A pruner's hand lever swings 44.5° on this bolt at every cut.

- Along the axis, from the head side: a bronze bush 8 mm long, a gap of 5.06 mm with the 5 mm lever plate in it, and a second 8 mm bush. Outer bush faces are 21.06 mm apart.
- All bores are 10 mm; the bushes are 16 mm outside.
- A 1.6 mm washer and an M8 lock nut, 9.2 mm high, follow the second bush. Tightening must press the bushes toward the plate.
- The bolt must not turn with the lever. The housing has a hexagonal recess, 16.6 mm across flats, reaching 2.5 mm beyond the first bush's face.
- The lever pulls sideways with up to 3.2 kN at mid-length, for 20,000 cuts.
- Wet, gritty use.
- Quantity: 12,000 a year.

The nut has to clamp the bushes, so the shoulder must end short of them. I make it 20.5 mm long against a stack of 21.06 mm. The washer then bears on the bush and never on the shoulder.

The shoulder is 9.88 mm, which leaves room for plating and grease in the 10 mm bores. The plate bears on it with 3,200/(9.88 × 5) = 65 MPa, and the double shear is 21 MPa.

A hexagon head, 16 mm across flats, covers the bush's face and catches in the recess, so one spanner on the nut is enough. The M8 end is 12.5 mm long and shows about 1 mm beyond the nut.

It is cold-headed from 23MnB4 bolt steel, with a rolled thread, hardened and zinc-plated. There are no undercuts, so heading gives the whole shape.

CAD program (CadQuery, mm):

```python
"""Pivot bolt. Shoulder bolt with a hexagon head; origin under the head, shoulder and thread toward -Z."""

import math

import cadquery as cq

PIVOT_THREAD = 8
BOLT_AF, BOLT_HEAD, BOLT_THREAD_L, SHOULDER_D = 16, 4.5, 12.5, 9.88
BEARING_L = 8
BEARING_GAP = 5.06
BOLT_SEAT = BEARING_GAP / 2 + BEARING_L
PIVOT_GRIP = 2 * BOLT_SEAT - 0.56

bolt = (
    cq.Workplane("XY")
    .polygon(6, BOLT_AF / math.cos(math.pi / 6))
    .extrude(BOLT_HEAD)
    .faces("<Z")
    .workplane()
    .circle(SHOULDER_D / 2)
    .extrude(PIVOT_GRIP)
    .faces("<Z")
    .workplane()
    .circle(PIVOT_THREAD / 2)
    .extrude(BOLT_THREAD_L)
)

result = bolt
```
